A black accent fills an opening low in the front of a small toy robot's yellow shell, and also keeps the front of the chassis down. Datum: the paper under the robot's centre; x right, y forward, z up.

- Opening, a smooth curve, right half through x, z: (0, 21.1), (2.6, 20), (6, 17.5), (11, 14.7), (15.2, 13.1), (16.7, 10.4), (15.3, 8.2), (11, 7.9), (5.5, 7.9), (0, 7.9), plus 0.1 mm all round. It is mirrored on the left.
- The shell is 1.4 mm thick. Its skin stands at y = 23.8 at z = 8.5 and y = 22.6 at z = 20, and the accent continues it.
- It is fitted from inside, and a child must not be able to pull it out.
- The chassis deck slides in beneath it: top at z = 6.4, front edge at y = 21.7.
- A circuit board lies above, underside at z = 10.1.
- Upward push from the deck: 12.5 N.
- 200,000 a year.

The piece has to match a curved skin, resist fingernails and hold down a deck in a slot only 3.7 mm high. It is injection moulded in ABS, drawn forward.

The outer face follows the shell's skin. Behind the shell a flange spreads 1 mm past the outline all round, so the piece goes in from inside and cannot be pulled out. The flange is glued to the inside of the shell, which keeps the piece from being pushed in, and from tipping inward when the deck pushes up on its ribs. The flange reaches 2.6 mm in from the skin; the middle is hollowed to a 1.4 mm wall, which avoids a thick lump that would sink.

Two ribs, 1 mm wide at x = ±1.5, reach back to y = 17.5 over the deck. They span z = 6.6 to 9.8, which leaves 0.2 mm over the deck and 0.3 mm under the board. Their noses are bevelled by 0.4 mm so that the deck finds its way under. With 6.25 N at the end of a rib, 4 mm from its root, the bending stress is about 6.25 × 4 / (3.2² / 6) = 15 MPa.

The part in CadQuery (millimetres):

```python
"""Bumper."""

import math
import cadquery as cq

SIDES = (1, -1)  # right, left
WALL = 1.4  # shells
DRAFT = 0.7
LEAN = math.tan(math.radians(DRAFT))
GAP = 0.1  # between mouldings that lie in each other
REACH = 30  # far enough to pass through any shell
BODY = [(3, 23.4, 21.4), (4, 24.7, 22.7), (5.6, 25.6, 23.6), (8.5, 25.8, 23.8), (20, 24.4, 22.6), (32, 22.1, 20.1),
        (42, 19.4, 16.8), (48, 16.5, 14), (52, 12.6, 11), (54.6, 8.2, 7.3), (55.7, 4.6, 4.2), (56, 2.6, 2.4)]
BODY_FULL = 2.35  # 2 would be an ellipse
BUMPER_RIBS = [(1.5, 17.5)]
BUMPER_RIB_HIGH = 3.2
RIB = 1
BUMPER = [(0, 21.1), (2.6, 20), (6, 17.5), (11, 14.7), (15.2, 13.1), (16.7, 10.4), (15.3, 8.2), (11, 7.9), (5.5, 7.9), (0, 7.9)]
TRIM_DEEP, TRIM_FLANGE, TRIM_GAP = 2.6, 1, 0.05  # each panel has a flange behind the shell
PLATE_Z = 5.2
THIN = 1.2
DECK_Z = PLATE_Z + THIN


def facing(y):
    """A sketch plane across the robot at y, which looks toward the front; its second coordinate is the height."""
    return cq.Plane(origin=(0, y, 0), xDir=(-1, 0, 0), normal=(0, 1, 0))


def distances(points):
    """The distance run at each point, from the first one on."""
    run = [0.0]
    for p, q in zip(points, points[1:]):
        run.append(run[-1] + (q - p).Length)
    return run


def oval(z, a, b, full, start=90):
    """A level section, 2a wide and 2b deep, fuller than an ellipse."""
    points = []
    for k in range(24):
        t = math.radians(start + 15 * k)
        c, s = math.cos(t), math.sin(t)
        r = (abs(c) ** full + abs(s) ** full) ** (-1 / full)
        points.append(cq.Vector(a * r * c, b * r * s, z))
    edge = cq.Edge.makeSpline(points, periodic=True, parameters=[float(k) for k in range(25)])
    return cq.Wire.assembleEdges([edge])


def stations(rows, count, wall=0.0):
    """Rows at even steps along a curve through the given ones, set in by the wall."""
    points = [cq.Vector(*r) for r in rows]
    curve, out = cq.Edge.makeSpline(points, parameters=distances(points)), []
    for k in range(count):
        z, a, b = curve.positionAt(k / (count - 1)).toTuple()
        dz, da, db = curve.tangentAt(k / (count - 1)).toTuple()
        side, back = math.atan2(-da, dz), math.atan2(-db, dz)
        out.append((z - wall * math.sin(side), a - wall * math.cos(side), b - wall * (1 - math.sin(side) * math.sin(back)) / math.cos(back)))
    if wall > 2:  # too deep to follow the rounded hem: straight down there
        out = [r for r in out[4:] if r[0] > 8]
        out = [(out[0][0] - 2 * k, *out[0][1:]) for k in (2, 1)] + out
    return out


def bell(wall=0.0):
    """The body's form, set in by the wall, all round as full as the front has it."""
    sections = [oval(*row, BODY_FULL, -90) for row in stations(BODY, 38, wall)]
    return cq.Workplane(obj=cq.Solid.makeLoft(sections))


def trim_outline(half, grow, plane):
    """A panel's outline from its right half, grown all round."""
    points = [cq.Vector(x, z) for x, z in half + [(-x, z) for x, z in half[-2:0:-1]]]
    n = len(points)
    moved = []
    for k, p in enumerate(points):
        way = (points[(k + 1) % n] - points[k - 1]).normalized()
        moved.append(plane.toWorldCoords(p + cq.Vector(-way.y, way.x) * grow))
    edge = cq.Edge.makeSpline(moved, periodic=True, parameters=distances(points + points[:1]))
    return cq.Wire.assembleEdges([edge])


def trim_prism(half, grow=0.0, at=14.0):
    """That outline drawn through the shell, true to size at the depth `at`, and widening toward y = 0."""
    outlines = [trim_outline(half, grow + (at - y) * LEAN, facing(y)) for y in (-2, REACH)]
    return cq.Workplane(obj=cq.Solid.makeLoft(outlines, True))


def hold_downs(places, high):
    """Pairs of ribs that the chassis slides under, each with a lead-in at its nose."""
    ribs = cq.Workplane()
    for x, nose in places:
        for s in SIDES:
            sections = [
                cq.Workplane(facing(y))
                .center(s * x, DECK_Z + 2 * GAP + lift - grow)
                .rect(RIB + 2 * grow, high - lift + 2 * grow, centered=(True, False))
                .val()
                for y, grow, lift in ((nose, 0, 0.4), (nose + 0.7, LEAN, 0), (nose + 9, 9 * LEAN, 0))
            ]
            ribs = ribs.union(cq.Workplane(obj=cq.Solid.makeLoft(sections, True)))
    return ribs


ribs = hold_downs(BUMPER_RIBS, BUMPER_RIB_HIGH)
flange = bell(WALL + TRIM_GAP).intersect(trim_prism(BUMPER, TRIM_FLANGE, 22))
hollow = bell(WALL).intersect(trim_prism(BUMPER, -THIN, 22)).cut(ribs)

result = (
    bell()
    .intersect(trim_prism(BUMPER, 0, 22))
    .union(flange)
    .cut(bell(TRIM_DEEP))
    .cut(hollow)
    .union(ribs.intersect(bell(TRIM_DEEP - 0.4)))
)
```
